This is the hinge shaft of a wheel dresser whose angle is set with gauge blocks. Positions are along the shaft from its middle.

Two hardened lugs carry it, each from 14 to 25 mm out, with 12.00 mm bores that are squeezed shut to lock the angle. Between them a bar sits on top of the shaft in a round ground seat. An M5 cap screw comes down through the bar at 0 and stands 5.5 mm out of the seat; it is tightened to 8 N m. A 3 mm dowel at 9 mm stands 4 mm out of the seat.

The joint between bar and shaft must pass 4 N m. The bar's other end rests on a roll 11.98 mm in diameter, and the angle is true only if both diameters agree within 0.002 mm. The shaft must not stand out past the lugs. It gets a film of oil, and some grit. 2,000 a year.

The matching diameter settles the route: a plain cylinder with no steps, turned from O1, cross-drilled, hardened and centreless ground in one lot with the rolls. At 11.98 mm it has 0.02 mm of play in the bores, so the lugs need to close very little. It is 50 mm long, flush with their outer faces, with 0.3 mm chamfers.

The M5 thread is 7 mm deep for 5.5 mm of screw. The drill's point ends 9.3 mm down and leaves 2.7 mm of steel, so the underside stays whole.

At 8 N m the screw pulls about 8 kN, and friction of 0.1 in the seat passes 8,000 x 0.1 x 0.006 = 4.8 N m. That is a thin margin over 4, so the dowel gets a 4.5 mm deep hole. Alone it would carry 667 N over 7.07 mm², 94 MPa.

The part in build123d (millimetres):

```python
"""Pivot shaft."""

from math import radians, tan
from build123d import *

M4, M5 = 4, 5
TAP_DRILL = {M4: 3.3, M5: 4.2}
POINT = tan(radians(20))  # 140 degree drills
DOWEL_D = 3
DOWEL_HOLE = 4.5
PIVOT_BORE = 12
PLAY = 0.02  # ground fits, taken off the shaft and the bar's sides
ROLL_D = PIVOT_BORE - PLAY
ROLL_EDGE = 0.3
ROLL_TAP = 7
ROLL_DRILL = 8.5
SHAFT_DOWEL_Y = 9  # a dowel keys the shaft to the bar
BASE_W = 50


def blind_thread(d, tapped, drilled):
    """The room of a blind tapped hole, from z = 0 down."""
    r = TAP_DRILL[d] / 2
    with BuildPart() as hole:
        with BuildSketch(Plane.XZ):
            Polygon((0, 0), (0, -drilled - r * POINT), (r, -drilled), (r, -tapped), (d / 2, -tapped), (d / 2, 0), align=None)
        revolve()
    return hole.part


def sine_cylinder(length):
    """Along y, with its tapped hole facing up."""
    thread = blind_thread(M5, ROLL_TAP, ROLL_DRILL)
    with BuildPart() as cylinder:
        Cylinder(ROLL_D / 2, length, rotation=(90, 0, 0))
        chamfer(cylinder.edges().filter_by(GeomType.CIRCLE), ROLL_EDGE)
        with Locations((0, 0, ROLL_D / 2)):
            add(thread, mode=Mode.SUBTRACT)
    return cylinder.part


cylinder = sine_cylinder(BASE_W)
with BuildPart() as shaft:
    add(cylinder)
    with Locations((0, SHAFT_DOWEL_Y, ROLL_D / 2)):
        Hole(DOWEL_D / 2, DOWEL_HOLE)

result = shaft.part
```
